A scissor lift under a 2,000 kg deck needs its two inner arms, 200 a year. Each has three pivots on one line, at the middle and 550 mm to each side, and each pivot is a spherical plain bearing with an outer ring 62 mm in diameter and 22 mm wide, centred in the arm's thickness. Two 63.5 mm cross tubes, 250 mm to each side of the middle, are welded between the pair, and the frame can't be machined after that. In the worst position the arm lies at 15° to the floor: the deck presses 5.5 kN down on its upper end, and the drive pushes 41 kN horizontally into its lower end. The next arm runs 5 mm outboard.

Bending peaks at the middle pivot, exactly where a bearing takes material away: 5.5 kN × cos 15° × 550 mm = 2.9 kNm. The arm is 90 mm wide at its ends and grows to 120 mm over the middle 240 mm. Beside the 62 mm bore that gives 56 MPa from bending and 28 MPa from the thrust. A plain 90 mm bar would see about 185 MPa there.

It is plasma-cut from 25.4 mm S355 plate and bored while loose; the spherical bearings later take up what welding pulls out of line. Each seat is bored to 61.96 mm, a 0.04 mm press fit, and 23.7 mm deep. It ends on a 1.7 mm lip round a 56 mm hole, which sets the ring in the middle of the plate. A 0.8 mm chamfer leads the ring in.

The part in FreeCAD (millimetres):

```python
"""Inner arm."""

import FreeCAD as App
import Part
from FreeCAD import Vector

PLATE_25 = 25.4
LEAD_IN = 0.8
ARM_L = 1100
ARM_W = 90
ARM_WAIST = 120
ARM_TAPER = (120, 400)
PIVOT_BUSH = (62, 22)
PIVOT_SHOULDER = 56
PIVOT_BORE, PIVOT_SEAT = PIVOT_BUSH[0] - 0.04, (PLATE_25 + PIVOT_BUSH[1]) / 2


def bores(d, points, t):
    """Holes with a lead-in at the top of a plate t thick, to be subtracted."""
    cutter = Part.makeCylinder(d / 2, t - LEAD_IN).fuse(
        Part.makeCone(d / 2, d / 2 + LEAD_IN, LEAD_IN, Vector(0, 0, t - LEAD_IN))
    )
    return [cutter.translated(p) for p in points]


seats = (-1, 0, 1)

waist, taper = ARM_TAPER
upper = [
    (ARM_L / 2, ARM_W / 2),
    (taper, ARM_W / 2),
    (waist, ARM_WAIST / 2),
    (-waist, ARM_WAIST / 2),
    (-taper, ARM_W / 2),
    (-ARM_L / 2, ARM_W / 2),
]
top = [Vector(x, y, 0) for x, y in upper]
bottom = [Vector(-x, -y, 0) for x, y in upper]
end = Vector((ARM_L + ARM_W) / 2, 0, 0)
outline = Part.Wire(
    Part.makePolygon(top).Edges
    + [Part.Arc(top[-1], -end, bottom[0]).toShape()]
    + Part.makePolygon(bottom).Edges
    + [Part.Arc(bottom[-1], end, top[0]).toShape()]
)
arm = Part.Face(outline).extrude(Vector(0, 0, PLATE_25))

spots = [Vector(k * ARM_L / 2, 0, 0) for k in seats]
for p in spots:
    arm = arm.cut(Part.makeCylinder(PIVOT_SHOULDER / 2, PLATE_25 + 2, p - Vector(0, 0, 1)))
for b in bores(PIVOT_BORE, spots, PIVOT_SEAT):
    arm = arm.cut(b.translated(Vector(0, 0, PLATE_25 - PIVOT_SEAT)))

result = arm.removeSplitter()
Part.show(result)
```
